Two of these gears per coil winder, 400 a year, each drive a small friction roller at 4,500 rpm. It meshes with a phenolic laminate gear of module 1, 20° and 60 teeth, whose axis lies 48 mm away. It sits on an 8 mm shaft with a 2 × 2 × 8 key. On one side it must press only on the inner ring of a ball bearing, 10.6 across, and on the other it is clamped by a 12 mm washer; the distance between these faces is 9 mm. At the motor's peak the teeth may carry 70 N. The gears are greased twice a year behind a guard.

A centre distance of 48 and a 60-tooth mate leave 2 × 48 − 60 = 36 teeth. I make the pinion of C45 because its partner is laminate: a steel and a laminate gear run quietly together, and the steel one turns faster and wears more often per tooth.

The face is 8 wide. At 70 N the tooth root sees about 70/(8 × 1 × 0.38) = 23 MPa. The ninth millimetre is a boss 10.6 across, so the gear touches only the bearing's inner ring and not its shield. The teeth are thinned for backlash, to let the mesh run free.

The blank is turned, the keyway is broached 1 mm deep into the 8 mm bore, and the teeth are hobbed. Both ends of the bore have a small lead-in for the shaft.

The part in FreeCAD (millimetres):

```python
"""Roller pinion."""

import math

import FreeCAD as App
import Part
from FreeCAD import Vector


def polar(length, angle):
    return Vector(length * math.cos(math.radians(angle)), length * math.sin(math.radians(angle)), 0)


EDGE = 0.3
BEARING = {686: (6, 8.2, 13, 5), 688: (8, 10.6, 16, 5), 6900: (10, 13.8, 22, 6)}  # bore, inner ring, outside, width
KEYWAY = {2: (1.2, 1), 3: (1.8, 1.4), 5: (3, 2.3)}  # DIN 6885: depth in the shaft, in the hub
MODULE = 1
PINION_TEETH = 36
GEAR_FACE = 8
GEAR_BOSS = 1
BACKLASH = 0.1
ROLLER_KEY = 2


def through(shape, d, z0, z1, lead=EDGE):
    """A bore with a lead-in at each end."""
    r = d / 2
    shape = shape.cut(Part.makeCylinder(r, z1 - z0, Vector(0, 0, z0)))
    shape = shape.cut(Part.makeCone(r + lead, r, lead, Vector(0, 0, z0)))
    return shape.cut(Part.makeCone(r, r + lead, lead, Vector(0, 0, z1 - lead)))


def keyed_bore(shape, d, key, z0, z1):
    shape = through(shape, d, z0, z1)
    return shape.cut(Part.makeBox(d / 2 + KEYWAY[key][1], key, z1 - z0, Vector(0, -key / 2, z0)))


def spur_teeth(teeth):
    """Involute outline, 20 degrees, with a tooth on the x axis."""
    pitch_r = MODULE * teeth / 2
    base_r, root_r, tip_r = pitch_r * math.cos(math.radians(20)), pitch_r - 1.25 * MODULE, pitch_r + MODULE

    def involute(r):
        return math.tan(math.acos(base_r / r)) - math.acos(base_r / r)

    def half(r):
        return math.degrees((math.pi * MODULE - BACKLASH) / (4 * pitch_r) + involute(pitch_r) - involute(max(r, base_r)))

    flank = [max(base_r, root_r), pitch_r, tip_r]
    step = 360 / teeth
    edges = []
    for k in range(teeth):
        a = k * step
        rising = [polar(r, a - half(r)) for r in flank]
        falling = [polar(r, a + half(r)) for r in reversed(flank)]
        if root_r < base_r:
            edges.append(Part.LineSegment(polar(root_r, a - half(root_r)), rising[0]).toShape())
        edges.append(Part.Arc(*rising).toShape())
        edges.append(Part.Arc(rising[-1], polar(tip_r, a), falling[0]).toShape())
        edges.append(Part.Arc(*falling).toShape())
        if root_r < base_r:
            edges.append(Part.LineSegment(falling[-1], polar(root_r, a + half(root_r))).toShape())
        edges.append(Part.Arc(*[polar(root_r, a + b) for b in (half(root_r), step / 2, step - half(root_r))]).toShape())
    return Part.Face(Part.Wire(edges))


def head_gear(teeth, bearing, key):
    bore, inner, _, _ = BEARING[bearing]
    gear = spur_teeth(teeth).extrude(Vector(0, 0, GEAR_FACE))
    boss = Part.makeCylinder(inner / 2, GEAR_BOSS, Vector(0, 0, GEAR_FACE))
    gear = gear.fuse(boss).removeSplitter()
    return keyed_bore(gear, bore, key, 0, GEAR_FACE + GEAR_BOSS)


def make_roller_pinion():
    return head_gear(PINION_TEETH, 688, ROLLER_KEY)


result = make_roller_pinion()
Part.show(result)
```
